- Holds twenty glued magnets on a servo rotor and keeps any splinter out of the air gap.
- It goes over magnets and two stainless end rings, ground together to 33.44 diameter and 62 long.
- The stator's bore round it is 34.8. The less of that space the sleeve takes, the stronger the motor.
- Each magnet weighs 4.5 g with its middle at about 15.3 radius; top speed is 3,000 rpm.
- Must stay tight from room temperature to 180 °C.
- High vacuum. 300 rotors a year.

Each magnet pulls outwards with only 0.0045 x 0.0153 x 314² = 7 N, so strength doesn't set the wall. Handling and grinding do. At 0.3 the sleeve is 34 outside and leaves a 0.4 air gap.

It has to be non-magnetic, or it would short the poles; 304 also grows with the end rings when hot. It is turned from seamless tube with a stout wall and then ground inside and out, since so thin a tube can't be held to size by turning alone.

The bore is 33.4, so it grips by 0.04. That strains it by 0.12 %, or about 230 MPa, which is near the proof stress of soft 304. It may give slightly. On the rings, also stainless, it still grips when hot; over the magnets, which grow less, at most about 0.01 is left at 180 °C, and the glue has to help. At 300 °C it opens by 0.16, which leaves 0.12 to slide over the rotor, helped by a 0.1 chamfer at one end. It covers the full 62 and so holds on both rings.

CAD program (build123d, mm):

```python
"""Magnet sleeve. Seamless; shrunk on at 300 C, which opens it by 0.16."""

from build123d import *

STATOR_SHEETS = 160
STATOR_SHEET_T = 0.35
STACK_L = STATOR_SHEETS * STATOR_SHEET_T  # the rotor's pack of sheets, between the end rings, is as long as the stator's; each is made up to this length by a sheet more or less
ROTOR_D = 34
SLEEVE_T = 0.3
SLEEVE_LEAD_IN = 0.1
RING_T = 3
SLEEVE_L = STACK_L + 2 * RING_T
LOW = (Align.CENTER, Align.CENTER, Align.MIN)

with BuildPart() as sleeve:
    Cylinder(ROTOR_D / 2, SLEEVE_L, align=LOW)
    Hole(ROTOR_D / 2 - SLEEVE_T)
    chamfer(sleeve.edges().filter_by(GeomType.CIRCLE).group_by(Axis.Z)[0].sort_by(SortBy.RADIUS)[0], SLEEVE_LEAD_IN)

result = sleeve.part
```
